- Turns a servo motor's rotor at up to 3000 rpm and drives a belt pulley or screw. z from the mounting face, rearward.
- Customer's end: 35 diameter, z = -79 to -3, key 10 x 8 x 60 fitted P9, M12 thread 25 deep.
- Shaft seal for 45 at z = 1 to 8.
- Bearings: 45 bore, z = 13 to 32, located both ways with a circlip in front; 30 bore, z = 124 to 140.
- Rotor core: bore 48, shrunk on, z = 47 to 121 with its end rings.
- Encoder coupling at z = 144.5: its 17 mm tongue enters a 4 mm slot by 3.5.
- Loads: 1470 N across and 490 N along at the tip, 45.1 N m.
- 12,000 a year.

The diameters fall both ways from a 54 collar between front bearing and core, so core and bearings slide on from their own ends and stop at shoulders. It is turned from C45 bar, which hardens at the seal's track, and the seats are ground between centres.

Belt pull is the worst load. Where the 35 end meets its shoulder it gives 1470 × 76 = 112 N m, or 27 MPa, so plain C45 is ample. A 1.2 radius eases that corner. At peak torque the key presses on the pulley with 2,580 N over 150 mm², 17 MPa.

The seal's track is 44.85, so the front bearing passes over it without scratching it. The circlip's groove lies just before the bearing.

The rear centre must survive the coupling's slot. It is therefore sunk: its cone starts 4.7 deep, under the slot's 4 mm. A plain 60° centre can't reach that cone: it would need a bore of 10.4 at the end face, finds 5, and would ride on the bore's edge, which the slot cuts through. A bore that wide would take over half of the flanks that the coupling's tongue bears on, so the bore stays, and the seats are ground on a slim rear centre, with a 60° point 4.8 across at its base and a neck of the same diameter for 6 mm behind it. The point is 4.2 long and reaches 9 deep, so 4.8 mm of the neck lie in the bore and the thicker body stays 1.2 clear of the end face.

CAD program (CadQuery, mm):

```python
"""Shaft."""

import math
import cadquery as cq

LEAD_IN = 0.5
BEARING_GRIP = 0.01
PITCH = {3: 0.5, 4: 0.7, 5: 0.8, 8: 1.25, 12: 1.75}
TAP_DRILL = {3: 2.5, 4: 3.3, 5: 4.2, 8: 6.8, 12: 10.2}
SEAL_TRACK_D = 44.85  # within 45 h11, and clear of the bearing that passes over it
FRONT_BEARING, FRONT_BEARING_Z = (45, 85, 19), 13  # 6209
REAR_BEARING, REAR_BEARING_Z = (30, 62, 16), 124  # 6206
RETAINER_Z = FRONT_BEARING_Z + FRONT_BEARING[2]
CLIP_ROOT = 42.5
CLIP_GROOVE = 1.85
STACK_Z = 49
STACK_L = 70
STACK_END = STACK_Z + STACK_L
ROTOR_BORE = 48
ROTOR_SHRINK = 0.08
BALANCE_T = 2
SHAFT_D, SHAFT_TIP, SHOULDER_Z, SHAFT_THREAD, SHAFT_CENTRE = 35, -79, -3, 25, 14
KEY_W = 10
KEY_H = 8
KEY_L = 60
KEYWAY_DEPTH = 5
KEY_Z = -47
KEY_GRIP = 0.02  # keyway P9
COLLAR_D, REAR_SHOULDER_D, SHAFT_END = 54, 36, 144.5
CENTRE_D, CENTRE_DEPTH = 5, 9
SLOT_W = 4
SLOT_DEPTH = 4


def tan(degrees):
    return math.tan(math.radians(degrees))


def turned(points):
    """A closed profile through (r, z) points, rounded where a point has a radius, turned about Z."""
    profile = cq.Sketch().polygon([p[:2] for p in [*points, points[0]]])
    for p in points:
        if len(p) > 2:
            profile = profile.reset().vertices(cq.NearestToPointSelector(p[:2])).fillet(p[2])
    return cq.Workplane("XZ").placeSketch(profile.reset()).revolve(360, (0, 0, 0), (0, 1, 0))


def inside(profile):
    """All that lies between a bored profile and the axis."""
    return [(0, profile[0][1]), *profile, (0, profile[-1][1])]


def drill_depth(size, thread):
    return thread + 2 * PITCH[size]


def tapped(size, thread):
    """A blind tapped hole, down from z = 0, with its drill's point."""
    r, deep = TAP_DRILL[size] / 2, drill_depth(size, thread)
    return turned([(0, 0), (size / 2, 0), (size / 2, -thread), (r, -thread), (r, -deep), (0, -deep - r / tan(59))])


def groove(r, z, width, to):
    return turned([(r, z - width / 2), (to, z - width / 2), (to, z + width / 2), (r, z + width / 2)])


SEAL_R, JOURNAL_R, CLIP_Z = SEAL_TRACK_D / 2, (FRONT_BEARING[0] + BEARING_GRIP) / 2, FRONT_BEARING_Z - CLIP_GROOVE / 2
CORE_R = (ROTOR_BORE + ROTOR_SHRINK) / 2
TAIL_R = (REAR_BEARING[0] + BEARING_GRIP) / 2
CORE_FROM, CORE_TO = STACK_Z - BALANCE_T, STACK_END + BALANCE_T + 1
SHAFT_FRONT = [(SHAFT_D / 2 - 1, SHAFT_TIP), (SHAFT_D / 2, SHAFT_TIP + 1), (SHAFT_D / 2, SHOULDER_Z, 1.2), (SEAL_R - 1, SHOULDER_Z),
               (SEAL_R, SHOULDER_Z + 2), (SEAL_R, CLIP_Z - LEAD_IN), (JOURNAL_R, CLIP_Z + LEAD_IN), (JOURNAL_R, RETAINER_Z, 0.5),
               (COLLAR_D / 2 - LEAD_IN, RETAINER_Z), (COLLAR_D / 2, RETAINER_Z + LEAD_IN)]
SHAFT_REAR = [(TAIL_R - 1, SHAFT_END), (TAIL_R, SHAFT_END - 2), (TAIL_R, REAR_BEARING_Z, 0.5), (REAR_SHOULDER_D / 2, REAR_BEARING_Z),
              (REAR_SHOULDER_D / 2, CORE_TO, 0.5), (CORE_R - LEAD_IN, CORE_TO), (CORE_R, CORE_TO - 1), (CORE_R, CORE_FROM), (COLLAR_D / 2, CORE_FROM)]

shaft = turned(inside(SHAFT_FRONT + SHAFT_REAR[::-1]))
shaft = shaft.cut(groove(CLIP_ROOT / 2, CLIP_Z, CLIP_GROOVE, COLLAR_D))
shaft = shaft.cut(tapped(12, SHAFT_THREAD).rotate((0, 0, 0), (1, 0, 0), 180).translate((0, 0, SHAFT_TIP)))

# centres for grinding, the rear one sunk under the coupling's slot, for a grinder's centre with a 4.8 point and neck
shaft = shaft.cut(turned([(0, SHAFT_TIP), (SHAFT_CENTRE / 2, SHAFT_TIP), (0, SHAFT_TIP + SHAFT_CENTRE / 2 / tan(30))]))
shaft = shaft.cut(turned([(0, SHAFT_END), (0, SHAFT_END - CENTRE_DEPTH),
                          (CENTRE_D / 2, SHAFT_END - CENTRE_DEPTH + CENTRE_D / 2 / tan(30)), (CENTRE_D / 2, SHAFT_END)]))

keyway = (
    cq.Workplane("YZ")
    .workplane(offset=SHAFT_D / 2 - KEYWAY_DEPTH)
    .center(0, KEY_Z)
    .slot2D(KEY_L, KEY_W - KEY_GRIP, 90)
    .extrude(KEY_H)
)
slot = cq.Workplane("XY", origin=(0, 0, SHAFT_END)).box(SLOT_W, COLLAR_D, 2 * SLOT_DEPTH)

result = shaft.cut(keyway).cut(slot)
```
